- Holds a hand-operated reagent dispenser on a GL45 bottle. Once it is tight, the pump must still swivel by hand.
- Heights count from the bottle's rim. The bottle's 45 × 4 thread lies 2 to 12 mm below it, and a glass bead starts 24 mm below.
- The pump's flange rests on the rim: Ø42, 2.5 mm thick beside the Ø38.6 drum above it. Its top face falls 0.07 mm per mm outward.
- Everything higher on the pump's block fits a Ø38.9 circle. The ring goes on over it from above.
- Covers turn with the pump: Ø49.4 inside, lower edge 1.3 mm and deck 5.6 mm above the rim.
- Loads: 1 N·m of hand torque; a 20 N sideways knock 232 mm above the rim.
- Reagent splashes; autoclaved at 121 °C.
- 20,000 a year.

The ring has to pull a flange onto glass without gripping the pump, so it is a threaded skirt with an inward roof. I mould it in PP, which bears the splashes and 121 °C; a threaded core unscrews from the inside.

The roof is 2.5 mm thick at its Ø39 hole. That hole just passes the pump's Ø38.9 outline and leaves 0.2 mm a side round the drum, so the pump can turn in it. The roof's underside has the flange's own slope, so they meet on a full face. A knock of 20 N at 232 mm tilts the flange across about 40 mm and lifts the roof with 20·232/40 = 116 N.

The outside is Ø54 with 48 grooves about 0.7 mm deep. At that radius 1 N·m takes 1000/27 = 37 N of grip. Above the grooves the ring steps in to Ø48.6, which clears the covers by 0.4 mm a side.

The model, in CadQuery:

```python
"""Bottle ring. z points up from its underside, which lies 21 mm below the bottle's rim."""

import cadquery as cq

PLAY = 0.2  # a side, between mouldings
FALL = 0.07  # mm per mm outward, of the flange's top face and the roof's underside
GL45 = 45
GL45_FROM = 9
RING_D, RING_H, RING_TOP, RING_GROOVES = 54, 21.5, 26, 48
FLANGE_TOP = 23.5
DRUM_D = 38.6


def flute(radius, length, growth):
    """A cutter for grip grooves: round at its lower end, widening upward."""
    outline = (
        cq.Sketch()
        .polygon([(0, 0), (radius, 0), (radius + growth, length), (0, length), (0, 0)])
        .vertices(cq.selectors.NearestToPointSelector((radius, 0, 0)))
        .fillet(0.9 * radius)
        .reset()
    )
    return cq.Workplane("XZ").placeSketch(outline).revolve(360, (0, 0, 0), (0, 1, 0))


r, thread, hole = RING_D / 2, GL45 / 2, DRUM_D / 2 + PLAY
ring = (
    cq.Workplane("XZ")
    .polyline([
        (thread + 0.6, 0), (r - 1, 0), (r, 1.5), (r - 0.25, RING_H - 0.5), (r - 0.7, RING_H), (24.3, RING_H), (24.2, RING_TOP),
        (hole, RING_TOP), (hole, FLANGE_TOP - PLAY * FALL), (thread, FLANGE_TOP - (thread - DRUM_D / 2) * FALL), (thread, GL45_FROM),
        (thread + 0.4, GL45_FROM - 1),
    ])
    .close()
    .revolve(360, (0, 0, 0), (0, 1, 0))
)

groove = flute(1.2, RING_H, 0.3).val()
grooves = (
    cq.Workplane("XY", origin=(0, 0, 3))
    .polarArray(r + 0.5, 0, 360, RING_GROOVES)
    .eachpoint(lambda loc: groove.moved(loc), useLocalCoordinates=True)
)

result = ring.cut(grooves)
```
